Each slot of a small motor's stator needs insulation between the copper and the iron. Radii are from the motor's axis, in mm.

- Stack: 80 long, up to 0.5 longer or shorter.
- Slot: flanks open by 7.5° a side and stand 2.8 apart at radius 23.8, where the tooth lips begin. The bottom is round, R2.5, centred at radius 32.2.
- A closing piece will lie inside the liner at the slot's mouth, out to radius 27. The path between the two, from copper to iron, must be at least 2.5.
- The supply is an inverter with a 325 V link.
- The winding is drawn in from the bore, then set in resin; it may reach 140 °C.
- Every cubic millimetre taken is lost to copper.
- 288,000 a year.

Thin film is the obvious choice, since thickness costs copper. I use 0.25 polyester in a class F grade, cut on a steel-rule die and formed hot over a mandrel into a U that follows the slot with 0.02 of play.

The open side faces the bore, so that the coils can be drawn in. The legs start at radius 24.05, just behind the tooth lips. The closing piece reaches 27, so the two lap by 2.95, above the 2.5 asked.

The liner is 84 long and stands 2 out of each end of the stack. That keeps the wires off the sheets' edges where they turn, and still leaves over 1.7 a side if the stack is 0.5 long. Straight ends need no cuff to be folded, which keeps 288,000 pieces a year simple. But a cuff would also stop the liner from sliding endwise as the coils are drawn in, and nothing in this shape does: a slide of 2 would lay the wires on the sheets' edge at one end. So I bond each liner into its slot with a class F epoxy, wiped thinly on the outside of the U, where it fills the 0.02 of play and soaks into the fleece that faces the film. It cures before the coils go in; the resin comes too late for that. This costs a wipe of epoxy on each of 288,000 liners and, as a stator's 24 cure together, 12,000 cures a year. Cuffs would cost two folds on each liner instead, so the straight ends keep the piece simple, but not the work of fitting it.

The model, in CadQuery:

```python
"""Slot liner."""

from math import cos, radians, sin, tan
import cadquery as cq

SHEET = 0.5
SHEETS = 160
STACK = SHEET * SHEETS
SLOTS = 24
TOOTH_W = 3.4
SLOT_R = 2.5
SLOT_LIP = 23.8
SLOT_PITCH = 360 / SLOTS
SLOT_CENTRE = (SLOT_R + TOOTH_W / 2) / sin(radians(SLOT_PITCH / 2))
LINER_T, LINER_PLAY, LINER_OVER = 0.25, 0.02, 2
LINER_START = 24.05
FILM = LINER_T + LINER_PLAY


def slope(angle):
    return tan(radians(angle))


def polar(r, angle):
    return r * cos(radians(angle)), r * sin(radians(angle))


def level(z):
    return cq.Workplane("XY", origin=(0, 0, z))


def slot_half_width(u, inset=0.0):
    """Half a slot's width at the distance u from the axis; the teeth have parallel flanks."""
    return u * slope(SLOT_PITCH / 2) - (TOOTH_W / 2 + inset) / cos(radians(SLOT_PITCH / 2))


def slot_shape(inset, start, z=0):
    """A slot along +x, from start out to its round bottom, narrowed by inset."""
    u, v = polar(SLOT_R - inset, 90 + SLOT_PITCH / 2)
    return (
        level(z)
        .moveTo(SLOT_CENTRE + u, v)
        .lineTo(start, slot_half_width(start, inset))
        .lineTo(start, -slot_half_width(start, inset))
        .lineTo(SLOT_CENTRE + u, -v)
        .threePointArc((SLOT_CENTRE + SLOT_R - inset, 0), (SLOT_CENTRE + u, v))
        .close()
    )


# The liner's ends stand 2 mm proud of the stack instead of being cuffed
# Epoxy on its outside, which isn't drawn, keeps it from sliding as the coils are drawn in
outside = slot_shape(LINER_PLAY, LINER_START, -LINER_OVER).extrude(STACK + 2 * LINER_OVER)
inside = slot_shape(FILM, SLOT_LIP, -LINER_OVER).extrude(STACK + 2 * LINER_OVER)

result = outside.cut(inside)
```
